Two identical idlers carry the drive between the brush rollers of a robot vacuum cleaner. I need the gear for both places, 100,000 a year.

It turns on a fixed stud of glass-filled polyamide, 3.9 mm across. Measured from the shoulder at the stud's foot, a keeper stands 4.7 mm above. All gears are module 0.7 with a 20° pressure angle. From the stud's axis, 24-tooth gears lie at 16.85 mm. In one of the two places a 10-tooth driving pinion, with a profile shift of +0.3, also meshes at 12.11 mm. The mating teeth cover the whole height between shoulder and keeper, less small gaps.

Both rollers together need 0.05 N m at 850 rpm, and 0.17 N m just before the motor is cut off. The case is closed and greased, but fine dust may get in.

A centre distance of 16.85 mm to a 24-tooth gear leaves room for 24 teeth here too: 24 × 0.7 = 16.8, plus 0.05 for moulding error. The same gear fits the shifted pinion, since 0.7 × (17 + 0.3) = 12.11.

Acetal runs well on a greased stud and needs no bush. The teeth are moulded, since hobbing 100,000 gears would cost more for no use.

The worst tooth force is 0.17 / 0.0084 = 20 N. On a face of 4.4 mm that makes about 19 MPa at the root, which acetal bears. The face leaves 0.3 mm of end play between shoulder and keeper.

The bore is 4.1 mm, 0.2 over the stud, so the gear stays free when it warms. One end has a lead-in of 0.4 mm to find the stud. The teeth are thinned by 0.08 mm for backlash. I keep the gear a plain disc, without a recessed web.

The model, in CadQuery:

```python
"""Idler gear."""

import math
import cadquery as cq

LEAD_IN = 0.4
MODULE = 0.7
BACKLASH = 0.08
IDLER_TEETH = 24
IDLER_TIP = 9.1
GEAR_FACE = 4.4


def polar(radius, angle):
    return radius * math.cos(math.radians(angle)), radius * math.sin(math.radians(angle))


def teeth(count, tip, shift=0):
    """Involute spur gear, with one tooth on +x."""
    pitch = MODULE * count / 2
    base, root = pitch * math.cos(math.radians(20)), pitch - MODULE * (1.25 - shift)
    involute = lambda r: math.tan(math.acos(base / r)) - math.acos(base / r)
    thick = MODULE * (math.pi / 2 + 2 * shift * math.tan(math.radians(20))) - BACKLASH
    half = lambda r: math.degrees(thick / 2 / pitch + involute(pitch) - involute(max(r, base)))
    flank = (max(root, base) + tip) / 2
    sketch = cq.Workplane("XY").moveTo(*polar(root, -half(root)))
    for k in range(count):
        middle = 360 * k / count
        sketch = (
            sketch
            .threePointArc(polar(flank, middle - half(flank)), polar(tip, middle - half(tip)))
            .lineTo(*polar(tip, middle + half(tip)))
            .threePointArc(polar(flank, middle + half(flank)), polar(root, middle + half(root)))
        )
        if k < count - 1:
            sketch = sketch.lineTo(*polar(root, middle + 360 / count - half(root)))
    return sketch.close()


result = (
    teeth(IDLER_TEETH, IDLER_TIP)
    .extrude(GEAR_FACE)
    .faces("<Z")
    .workplane(origin=(0, 0, 0))
    .cskHole(4.1, 4.1 + 2 * LEAD_IN, 90)
)
```
